This is the moving rod of the actuator that swings an exoskeleton's hip. At its foot it takes the ball nut's M16 x 1 nose, 9 mm long. The 12 mm screw, with a 14.7 mm guide bush on its tip, runs up to 112 mm into the rod. The rod leaves the actuator through a plain gland with a 20 mm bore. At the shortest stroke the gland's outer face is 156 mm from the rod's foot, and the load cell on the rod's end, held by an M6 stud 8 mm long, must not touch it. The rod carries 1.1 kN in use and 1.9 kN when the brake holds, either way. It slides dry, indoors, near the patient; ten are made a year.

The rod is a tube at one end and solid at the other. It is drilled 15 mm in diameter and 116 mm deep, which leaves 4 mm beyond the guide bush at the shortest stroke. The remaining 46 mm is solid and holds an M6 thread 10 mm deep for the load cell.

The length of 162 mm keeps the cell 6 mm off the gland. The outside is 19.9 mm, so it slides in the gland with 0.1 mm of play. The weakest section is round the M16 thread, about 110 mm², where 1.9 kN gives 17 MPa. Strength therefore decides nothing. I choose stainless 303 because it turns well and needs no coating that the gland would wear off.

The part in CadQuery (millimetres):

```python
"""Push rod."""

import cadquery as cq

ROD_D = 20
ROD_LENGTH = 162
ROD_THREAD = 16
PITCH = 1  # M6

# M16 x 1 for the nut's nose
rod = (
    cq.Workplane("XY")
    .circle((ROD_D - 0.1) / 2)
    .extrude(ROD_LENGTH)
    .faces("<Z")
    .workplane()
    .cboreHole(15, ROD_THREAD, 11, depth=116)
    .edges("<Z or >Z")
    .chamfer(0.3)
)

# Blind tapped hole, drilled three pitches deeper than its thread
rod = (
    rod.faces(">Z")
    .workplane()
    .cboreHole(6 - PITCH, 6, 10, depth=10 + 3 * PITCH)
)

result = rod
```
